A drone's antenna mast swings by hand between upright and hanging, through 180 degrees. This bracket carries its pivot on the body's side wall. The datum is the pivot's middle: x outboard, y rearward along the pivot, z up.
- The wall's outer face is at x = -31. It is 3 mm thick, with screw holes for M3 at y = 21 and 31, z = 0, reached from inside.
- The mast's foot fills y = -6 to 6, with a 1 mm washer behind it and a 5.2 mm bore. When upright, its flat inboard flank is at x = -15, up to z = 18; a 2 mm round follows, up to the foot's top at z = 20.
- The foot's rear face has an arc groove of 7 mm radius, 2.3 mm wide and 2.5 mm deep, for a stop in the hanging position.
- A hand knob must set the friction.
- Antenna: 40 g, about 255 mm above the pivot; 5 g landings.
- A folded arm passes at x = 35.
- 100 a year.

The antenna's 2 N at 255 mm gives only 0.5 N m, but the upright mast must always return to the same place, so the stops are solid metal. A lug on the bracket meets the foot's flank at x = -15, between 10 and 18 mm above the pivot. There the load is about 0.5 / 0.014 = 36 N.

A 7 mm cheek stands behind the foot, at y = 7, where the washer ends. It has an M5 thread, so a knob through the foot clamps foot and washer against it and sets the friction. A 2 mm hole, 7 mm below the pivot, takes a dowel that runs in the foot's groove and stops the hanging mast.

A 6 mm flange lies on the wall, with two M3 threads for screws from inside. Cheek, lug and flange are milled from one 6061-T6 block; at 100 a year that needs no tool, and no joint can shift the stops.

The model, in CadQuery:

```python
"""Mast bracket."""

import cadquery as cq

ARM_Z = 587
BODY_HALF = 190
MAST_PIVOT = (221, -45, ARM_Z)
MAST_OFF = 9
MAST_FOOT_R, MAST_FOOT_T, MAST_CHEEK, MAST_STOP_R = 10, 12, 7, 7
MAST_SCREW_Y = (-24, -14)


def block(x, y, z):
    """A box between two values of each coordinate."""
    x, y, z = sorted(x), sorted(y), sorted(z)
    return (
        cq.Workplane("XY", origin=(x[0], y[0], z[0]))
        .box(x[1] - x[0], y[1] - y[0], z[1] - z[0], centered=False)
    )


wall, near = BODY_HALF - MAST_PIVOT[0], MAST_FOOT_T / 2 + 1
far, stop = MAST_SCREW_Y[1] - MAST_PIVOT[1] + 5, -MAST_OFF - MAST_FOOT_T / 2

cheek = (
    cq.Workplane("XZ", origin=(0, near, 0))
    .moveTo(0, -MAST_FOOT_R)
    .threePointArc((MAST_FOOT_R, 0), (0, MAST_FOOT_R))
    .lineTo(stop + 6.5, MAST_FOOT_R)
    .tangentArcPoint((stop, MAST_FOOT_R + 6.5), relative=False)
    .lineTo(stop, 19)
    .lineTo(wall, 19)
    .lineTo(wall, -MAST_FOOT_R)
    .close()
    .moveTo(0, 0).circle(5 / 2)
    .moveTo(0, -MAST_STOP_R).circle(2 / 2)
    .extrude(-MAST_CHEEK)
)
screws = (
    cq.Workplane("YZ", origin=(wall, 0, 0))
    .pushPoints([(y - MAST_PIVOT[1], 0) for y in MAST_SCREW_Y])
    .circle(3 / 2)
    .extrude(6)
)

result = (
    cheek
    .union(block((wall, stop), (-2, near), (MAST_FOOT_R, 19)))  # the raised mast leans on this lug
    .union(block((wall, wall + 6), (near, far), (-MAST_FOOT_R, MAST_FOOT_R)))
    .cut(screws)
)
```
